- The tread under a toy cat's forepaw. The paw must glide, since it drags on the floor while it returns.
- Datum: the outer face of the sole, at the middle of its slot.
- The slot is 3 mm wide and 7 mm long, in a wall 1.5 mm thick. The paw's two shells part along it and close round the pad.
- Contact should lie toward the paw's inner edge, about 3 mm from the slot, for balance.
- The same pad must fit left and right.
- The sole meets the floor at 7 to 27 degrees, heel down, as the leg swings.
- Load: up to the toy's whole weight, 2.5 N, 67 times a minute on smooth indoor floors; drops from 850 mm.
- Two in each toy: 200,000 a year.

Gliding asks for a hard, slippery plastic, so the pad is moulded in acetal. A hard pad can't squeeze into its slot as rubber would, so the stem is 2.8 by 6.8 mm at its ends and has 0.1 mm of play on each side there. Its draft widens it to 2.88 mm at the middle, which leaves 0.06 mm on each side.

A head 9 mm wide and 1.6 mm thick sits inside the paw. The shells close round the stem, and no glue is needed.

The tread is 11 by 12 mm, 2.2 mm thick, and its middle lies 3 mm beside the stem. Turned half round, the same pad suits the other paw. Its underside is crowned to a 70 mm radius along its length. That crown slopes only 5 degrees at the ends, so with the heel down the rear edge carries the load. A 0.6 mm radius round the tread keeps this edge from scraping; it will still wear there first.

The tool parts across the middle of the length, and stem, head and tread draft away from it, without a slide.

The model, in FreeCAD:

```python
"""Fore sole pad: a tread, stem and head in a hard plastic, with play, a rounded edge, and draft from its middle."""

import math
import FreeCAD as App
import Part
from FreeCAD import Vector

WALL = 1.5
DRAFT = 0.7
SOLE_PAD, PAD_CROWN, PAD_OFFSET = (11, 12, 2.2), 70, 3  # width, length and thickness; radius along its length; how far it lies beside its stem
PAD_STEM, PAD_HEAD = (3, 7), (9, 1.6)
FORE_PAD_PLAY, FORE_PAD_EDGE = 0.1, 0.6  # on each side in its slot, at the stem's ends; radius round the tread
FORE_PAD_TOP = WALL + 2 * FORE_PAD_PLAY + PAD_HEAD[1]


def slope(degrees):
    return math.tan(math.radians(degrees))


def oblong(centre, w, h, y):
    """A rectangle in (x, z) at y."""
    points = [Vector(centre[0] + i * w / 2, y, centre[1] + j * h / 2)
              for i, j in ((-1, -1), (1, -1), (1, 1), (-1, 1))]
    return Part.makePolygon(points + points[:1])


def drafted(centre, w, h, reach):
    """Two prisms with the rectangle at y = -reach and reach, growing by the draft toward the middle."""
    more = 2 * reach * slope(DRAFT)
    return [Part.makeLoft([oblong(centre, w, h, way * reach), oblong(centre, w + more, h + more, 0)], True, True)
            for way in (-1, 1)]


(w, length, thick), play = SOLE_PAD, FORE_PAD_PLAY
top, reach = -length / 2 * slope(DRAFT), PAD_STEM[1] / 2 - play

# tread
fore, aft = drafted((PAD_OFFSET, top - thick), w, 2 * thick, length / 2)
pad = fore.fuse(aft).removeSplitter()
corners = [e for e in pad.Edges if abs(e.CenterOfMass.y) > length / 2 - 0.1 and e.BoundBox.ZLength > thick]
pad = pad.makeFillet(2.5, corners)
pad = pad.common(Part.makeCylinder(PAD_CROWN, 2 * w, Vector(-w, 0, PAD_CROWN - thick + 0.01), Vector(1, 0, 0)))
sole = min(pad.Faces, key=lambda face: face.CenterOfMass.z)
pad = pad.makeFillet(FORE_PAD_EDGE, sole.Edges)

# stem and head
stem = drafted((0, WALL / 2), PAD_STEM[0] - 2 * play, WALL + 1, reach)
head = drafted((0, FORE_PAD_TOP - PAD_HEAD[1] / 2), PAD_HEAD[0], PAD_HEAD[1], reach)
pad = pad.multiFuse(stem).removeSplitter()
pad = pad.multiFuse(head).removeSplitter()

result = pad
Part.show(result)
```
